Closing the underside of a small servo, this cover supports a circuit board and lets the lead out. With z from its outer face and x, y from its centre, it meets a 40.3 × 20.2 mm metal case at z 4.5, with sockets 3.8 mm wide and 1.2 mm deep at x -7.6, y ±17.65. The board, 17 × 36 × 0.8 mm and centred at y 0.5, lies with its underside at z 3 and is cut back 2.35 mm round each screw axis; parts hang 1.5 mm below it, and at the +y end motor terminals already fix its height. The motor's 17 mm can ends at z 4, at y 10.8. A rubber grommet with a neck for a slot 5 × 3.3 mm leaves at y -20.15, its inner flange 6.6 mm wide, and four 2 mm screws at (±7.6, ±17.65) bear at z 2 with heads 3.8 × 1.66 mm. Dust must stay out of all 20,000 made in a year.

A shallow tray with ledges, spigots and a notch is a simple moulding. PA6-GF30 insulates the board and bears the screw heads.

The base is 1.2 mm thick and the walls 1.3 mm, which leaves 1.8 mm under the board and 0.3 mm along each side of it. Ledges round the screw posts support the board's cut-back corners at the lead's end. At the motor's end they are 0.25 mm lower, because the soldered terminals set the height there and a second support would strain the joints.

The end wall and the two screw posts beside it are relieved to 17.5 mm round the can from z 3.5 up.

Both 3.65 mm spigots are on one long side, so the cover can't be fitted turned round and the notch always meets the lead. The notch is open at the rim: the grommet is laid in, and the metal case closes it.

Screw heads sit in open corners 2 mm deep, 0.34 mm inside the outer face.

The part in FreeCAD (millimetres):

```python
"""Bottom cover."""

import math

import FreeCAD as App
import Part
from FreeCAD import Vector

LENGTH = 40.3
WIDTH = 20.2
CORNER_R = 1
MIDDLE_Z = 4.5
DRAFT = 1
WALL, INNER_R = 1.3, 0.4
LEAD_IN = 0.3
SCREW_X, SCREW_Y = 7.6, 17.65
SCREW_CLEAR_D = 2.15
SPIGOT_D, SPIGOT_H = 3.65, 0.9
POST_R = 2
MOTOR_ROOM_D, MOTOR_ROOM_Z = 17.5, 3.5  # the bottom cover is relieved round the motor
OUTPUT_Y = -9.6
MIDDLE_Y = OUTPUT_Y + 10.8
MOTOR_Y = MIDDLE_Y + 9.6
BASE_T, BASE_EDGE_R = 1.2, 0.5
HEAD_Z, HEAD_ROOM_R, LEDGE_R, LEDGE_RELIEF = 2, 2.1, 3, 0.25
BOARD_Z = 3
NOTCH_W = 5
NOTCH_H = MIDDLE_Z - BASE_T
FLANGE_W = 6.6
INNER_FLANGE_T = 0.9
CORNERS = [(sx * SCREW_X, sy * SCREW_Y) for sy in (-1, 1) for sx in (-1, 1)]
ONE_SIDE = CORNERS[::2]  # the bottom cover's two spigots, which let it on one way only


def edges_at(part, z):
    return [e for e in part.Edges if abs(e.BoundBox.ZMin - z) < 1e-3 and abs(e.BoundBox.ZMax - z) < 1e-3]


def rounded_rectangle(width, length, radius, centre):
    x, y = width / 2 - radius, length / 2 - radius
    arcs = [
        Part.makeCircle(radius, centre + Vector(sx * x, sy * y, 0), Vector(0, 0, 1), angle, angle + 90)
        for sx, sy, angle in ((1, 1, 0), (-1, 1, 90), (-1, -1, 180), (1, -1, 270))
    ]
    edges = []
    for arc, following in zip(arcs, arcs[1:] + arcs[:1]):
        edges += [arc, Part.makeLine(arc.Vertexes[-1].Point, following.Vertexes[0].Point)]
    return Part.Wire(edges)


def corner_blocks(reach, bottom, top):
    """Four blocks that fill the case's corners, each to a radius round its screw."""
    blocks = []
    for sx in (-1, 1):
        for sy in (-1, 1):
            centre = Vector(sx * (SCREW_X + reach), sy * (SCREW_Y + reach), bottom)
            outline = rounded_rectangle(4 * reach, 4 * reach, reach, centre)
            blocks.append(Part.Face(outline).extrude(Vector(0, 0, top - bottom)))
    return Part.makeCompound(blocks)


inset = MIDDLE_Z * math.tan(math.radians(DRAFT))
cover = Part.makeLoft(
    [
        rounded_rectangle(WIDTH - 2 * inset, LENGTH - 2 * inset, CORNER_R - inset, Vector(0, 0, 0)),
        rounded_rectangle(WIDTH, LENGTH, CORNER_R, Vector(0, 0, MIDDLE_Z)),
    ],
    True,
    True,
)
cover = cover.makeFillet(BASE_EDGE_R, edges_at(cover, 0))

# Tray with a ledge for the board in each corner
inner_x, inner_y = WIDTH / 2 - WALL, LENGTH / 2 - WALL
for post_r, top, bottom in ((POST_R, MIDDLE_Z, BOARD_Z), (LEDGE_R, BOARD_Z, BASE_T)):
    room = Part.makeBox(2 * inner_x, 2 * inner_y, top - bottom, Vector(-inner_x, -inner_y, bottom))
    cover = cover.cut(room.cut(corner_blocks(post_r, bottom, top)))

# The motor's terminals set the board's height at that end, so the ledges there stand clear
relief = Part.makeBox(2 * inner_x, inner_y, LEDGE_RELIEF, Vector(-inner_x, 0, BOARD_Z - LEDGE_RELIEF))
relief = relief.cut(corner_blocks(POST_R, BOARD_Z - LEDGE_RELIEF, BOARD_Z))
cover = cover.cut(relief).removeSplitter()
cover = cover.makeFillet(INNER_R, edges_at(cover, BASE_T))

# Notch for the grommet, with a lead-in and room for its inner flange
half = [(NOTCH_W / 2, BASE_T), (NOTCH_W / 2, MIDDLE_Z - LEAD_IN), (NOTCH_W / 2 + LEAD_IN, MIDDLE_Z)]
points = half + [(-x, z) for x, z in half[::-1]] + half[:1]
profile = Part.Face(Part.makePolygon([Vector(x, -LENGTH / 2, z) for x, z in points]))
cover = cover.cut(profile.extrude(Vector(0, WALL, 0)))
flange_room_w = FLANGE_W + INNER_R
cover = cover.cut(
    Part.makeBox(flange_room_w, INNER_FLANGE_T, NOTCH_H, Vector(-flange_room_w / 2, WALL - LENGTH / 2, BASE_T))
)

# Spigots, screw holes and open corners for the screw heads
for x, y in ONE_SIDE:
    straight_h = SPIGOT_H - LEAD_IN
    spigot = Part.makeCylinder(SPIGOT_D / 2, straight_h, Vector(x, y, MIDDLE_Z))
    tip = Part.makeCone(SPIGOT_D / 2, SPIGOT_D / 2 - LEAD_IN / 2, LEAD_IN, Vector(x, y, MIDDLE_Z + straight_h))
    spigot = spigot.fuse(tip)
    # Turn the seam to the side that the motor's room cuts away, so the tip stays one face
    spigot.rotate(Vector(x, y, 0), Vector(0, 0, 1), -45)
    cover = cover.fuse(spigot)
cover = cover.removeSplitter()
cover = cover.cut(corner_blocks(HEAD_ROOM_R, 0, HEAD_Z))
for x, y in CORNERS:
    cover = cover.cut(
        Part.makeCone(
            SCREW_CLEAR_D / 2, SCREW_CLEAR_D / 2 + 0.04, MIDDLE_Z + SPIGOT_H - HEAD_Z, Vector(x, y, HEAD_Z)
        )
    )

# Room for the motor's brush cap
cover = cover.cut(Part.makeCylinder(MOTOR_ROOM_D / 2, MIDDLE_Z, Vector(0, MOTOR_Y, MOTOR_ROOM_Z)))

result = cover.removeSplitter()
Part.show(result)
```
